This bulkhead stands across the nose of a small unmanned aircraft, between the nose-wheel bay and the battery. Heights are from the runway, widths from the centreline.

It is bonded into the body shell, whose inside is about 102 mm out at height 274, 94 mm at 230, 59 mm at 205, and bottoms at 195. A seam tape 25 mm wide and 0.25 mm thick runs along the bottom.

Two side rails, 24 mm wide, lie on it with their undersides at 274. From the front comes a 6 mm deck, top at 244, with a central tab 56 mm wide. From behind comes a 4 mm floor, top at 210, with a central tab 30 mm wide. A servo lead crosses 60 to 69 mm out on the right, at height 226 to 232.

The nose wheel sends about 80 N up through the deck. Quantity: 12 a year.

A flat bulkhead with slots is quickest as laser-cut plywood, and its edges bond well to the shell. I use 4 mm aircraft plywood.

The outline follows the shell's inside and stops just above the seam tape. It ends at height 274, where the rails land. A 150 mm wide opening in the top edge leaves a horn of about 27 mm on each side, wide enough for the 24 mm rail.

The deck and floor tabs enter slots with 0.18 mm of room for glue. These slots set both heights without a jig. The 80 N from the nose wheel bends the 8 mm strip above the deck slot: 80 N x 56 mm / 8 / 42 mm³ = 13 MPa, which plywood carries.

Two rounded openings, 40 x 22 mm, sit 56 mm either side of the centreline. The right one passes the servo lead.

The model, in FreeCAD:

```python
"""Front frame."""

import math
import FreeCAD as App
import Part
from FreeCAD import Vector

POD_WALL = 2
BOND = 0.18  # bond line
FRAME_T = 4
HEAVY_T = 6
SEAM_W, SEAM_T = 25, 0.25  # glass tape, laid wet behind the butt seams
NOSE_Y, POD_END, POD_TIP_Z = -600, 290, 258
POD_HALF, POD_WIDEST, POD_REAR_HALF = 139, -170, 87
POD_TOP, POD_HIGHEST, POD_REAR_TOP = 376, 20, 372
POD_BOTTOM, POD_REAR_BOTTOM = 180, 222
POD_FULL, POD_DRAFT = 2.7, 0.032  # of its sections: 2 is an ellipse, 6 nearly square; back and belly fall away from the parting line
RAIL_Z = 274
FRONT_FRAME_Y = -442
FLOOR_Z, DECK_Z = 210, 244  # upper faces


def spread(start, end, count):
    return [start + (end - start) * k / (count - 1) for k in range(count)]


def pod_lines(y):
    """Half width, depth under the tip, height over the tip, and fullness of the pod's surface at y."""
    def swell(peak, power):
        return math.sqrt(1 - min(max(peak - y, 0) / (peak - NOSE_Y), 1) ** power)

    def taper(peak, power):
        return (max(y - peak, 0) / (POD_END - peak)) ** power

    half = POD_HALF * swell(POD_WIDEST, 1.9) - (POD_HALF - POD_REAR_HALF) * taper(POD_WIDEST, 2.4)
    under = (POD_TIP_Z - POD_BOTTOM) * swell(POD_WIDEST, 2.6) - (POD_REAR_BOTTOM - POD_BOTTOM) * taper(POD_WIDEST, 3)
    over = (POD_TOP - POD_TIP_Z) * swell(POD_HIGHEST, 1.7) - (POD_TOP - POD_REAR_TOP) * taper(POD_HIGHEST, 2)
    return half, under, over, 2 + (POD_FULL - 2) * swell(POD_WIDEST, 1.9) ** 3


def pod_row(y, depth=0):
    """Half width, bottom, top and fullness of the pod at y, depth under its surface."""
    lines = [[v - depth * math.cos(a) for v in pod_lines(y - depth * math.sin(a))] for a in spread(-math.pi / 2, math.pi / 2, 61)]
    half, under, over, _ = map(max if depth < 0 else min, zip(*lines))
    return half, POD_TIP_Z - under, POD_TIP_Z + over, pod_lines(y)[3] + depth / 90 * (pod_lines(y)[3] - 2)


def shoulder(u, full, draft):
    """How high a section stands, from 1 at its middle (u = 0) to 0 at its side (u = 1)."""
    return (1 - u ** full) ** (1 / full) * (1 - draft * u)


def pod_belly(x, y, depth=0):
    half, bottom, top, full = pod_row(y, depth)
    return (top + bottom) / 2 - (top - bottom) / 2 * shoulder(abs(x) / half, full, POD_DRAFT)


def oval(half, bottom, top, full, draft=0):
    """A full-shouldered oval in (x, z)."""
    turns = [(t, abs(math.cos(t)) ** (2 / full)) for t in spread(-math.pi / 2, math.pi / 2, 721)]
    fine = [Vector(half * u, 0, (top + bottom) / 2 + (top - bottom) / 2 * math.copysign(shoulder(u, full, draft), t)) for t, u in turns]
    run = [0]
    for a, b in zip(fine, fine[1:]):
        run.append(run[-1] + (b - a).Length)
    points = [Vector(0, 0, bottom)]
    for s in spread(0, run[-1], 17)[1:-1]:
        i = max(k for k, r in enumerate(run) if r <= s)
        points.append(fine[i] + (fine[i + 1] - fine[i]) * ((s - run[i]) / (run[i + 1] - run[i])))
    points.append(Vector(0, 0, top))
    points += [Vector(-p.x, 0, p.z) for p in points[-2:0:-1]]
    curve = Part.BSplineCurve()
    curve.interpolate(Points=points, PeriodicFlag=True, Parameters=[float(k) for k in range(len(points) + 1)])
    return Part.Wire([curve.toShape()])


def frame_blank(y, top=500, thick=FRAME_T):
    """A plate to the shell's inside at the narrower face of a frame, from over the keel tape up to top."""
    narrow = y + math.copysign(thick / 2, y - POD_WIDEST)
    inside = Part.Face(oval(*pod_row(narrow, POD_WALL + BOND), draft=POD_DRAFT))
    keel = pod_belly(SEAM_W / 2, narrow, POD_WALL + BOND) + SEAM_T + BOND / 2
    plate = inside.extrude(Vector(0, thick / 2, 0)).fuse(inside.extrude(Vector(0, -thick / 2, 0)))
    return plate.common(Part.makeBox(400, 2 * thick, top - keel, Vector(-200, -thick, keel)))


def block(width, height, z):
    """A cutter through the frame, centred on x = 0 and z."""
    return Part.makeBox(width, 2 * FRAME_T, height, Vector(-width / 2, -FRAME_T, z - height / 2))


def slot(length, width, x, z):
    """A round-ended cutter through the frame, lying along x."""
    r, y = width / 2, -FRAME_T
    left, right = x - length / 2 + r, x + length / 2 - r
    wire = Part.Wire([
        Part.LineSegment(Vector(left, y, z - r), Vector(right, y, z - r)).toShape(),
        Part.Arc(Vector(right, y, z - r), Vector(right + r, y, z), Vector(right, y, z + r)).toShape(),
        Part.LineSegment(Vector(right, y, z + r), Vector(left, y, z + r)).toShape(),
        Part.Arc(Vector(left, y, z + r), Vector(left - r, y, z), Vector(left, y, z - r)).toShape(),
    ])
    return Part.Face(wire).extrude(Vector(0, 2 * FRAME_T, 0))


DECK_TABS = (40, 56)
FLOOR_TAB = 30

frame = frame_blank(FRONT_FRAME_Y, RAIL_Z)
frame = frame.cut(block(DECK_TABS[1] + BOND, HEAVY_T + BOND, DECK_Z - HEAVY_T / 2))
frame = frame.cut(block(FLOOR_TAB + BOND, FRAME_T + BOND, FLOOR_Z - FRAME_T / 2))
notch = block(150, 44, RAIL_Z)
notch = notch.makeFillet(12, [e for e in notch.Edges if e.BoundBox.YLength > FRAME_T])
frame = frame.cut(notch)
for x in (56, -56):
    frame = frame.cut(slot(40, 22, x, 230))

result = frame
Part.show(result)
```
